An instrument with a square front has to seal against a cabinet door to IP54. Design the seal between them. Axial sizes start at the back of the instrument's flange; mm.

- Flange 96 x 96 outside.
- A collar, 91.6 square with 0.5 corner radii, rises 4 from the flange into the door's cut-out.
- Door cut-out 92 to 92.8 square.
- Ratchet fixings pull the door toward the flange until it stands about 1.8 away. They hold in steps of 0.8, so the door may rest almost a step further off.
- Fitted by hand without adhesive; it must stay on while the instrument is handled and pushed into the door.
- -20 to +60 °C for years under load.
- 20,000 a year.

The ratchet decides the section. A flat ring thin enough for a 1.8 mm gap would lose contact when the door sits 0.8 further off. A lip can follow it: this one stands 3.1 high when free and folds to 1.8, a travel of 1.3, so at least 0.5 of fold remains.

The lip leans outward from a foot 0.9 thick and is itself about 0.85 thick. It meets the door about 1 mm outside the edge of the largest cut-out when the collar is centred there, and 0.4 mm outside it when the collar touches one side. The ring is 2.2 wide, which fills the flange from the collar to its edge.

Its bore is 89 square, so it stretches 2.6 over the collar, or 2.9%, which holds it there without glue. Moulded rubber of this size varies by about 0.5 either way, so at least 2.1 of stretch remains in the largest ring. A bore of 91 would stretch only 0.6, or 0.7%: a ring at the upper limit would be almost loose and could come off in the hand. EPDM keeps its spring over the years and the temperature range. It is compression moulded in one closed ring, which leaves no joint to leak, and the lip is flexible enough to strip out of the cavity.

The part in build123d (millimetres):

```python
"""Panel gasket. A lip ring, stretched over the case's collar. The door folds the lip outward onto the foot, by more than a click of the clips."""

from build123d import *

FACE = 96
COLLAR = 91.6
COLLAR_R = 0.5
SEAL_BORE, SEAL_FOOT, SEAL_LIP = COLLAR - 2.6, 0.9, (1.1, 0.6)  # panel gasket; its lip's root and tip
SEAL_T = 3.1

width, (root, tip) = (FACE - COLLAR) / 2, SEAL_LIP
with BuildSketch() as bore:
    RectangleRounded(SEAL_BORE, SEAL_BORE, COLLAR_R)
with BuildPart() as gasket:
    with BuildSketch(Plane.XZ), Locations((SEAL_BORE / 2, 0)):
        Polygon((0, 0), (width, 0), (width, SEAL_FOOT), (root, SEAL_FOOT), (width, SEAL_T - tip), (width - tip, SEAL_T),
                (0, SEAL_FOOT), align=None)
    sweep(path=bore.wire())

result = gasket.part
```
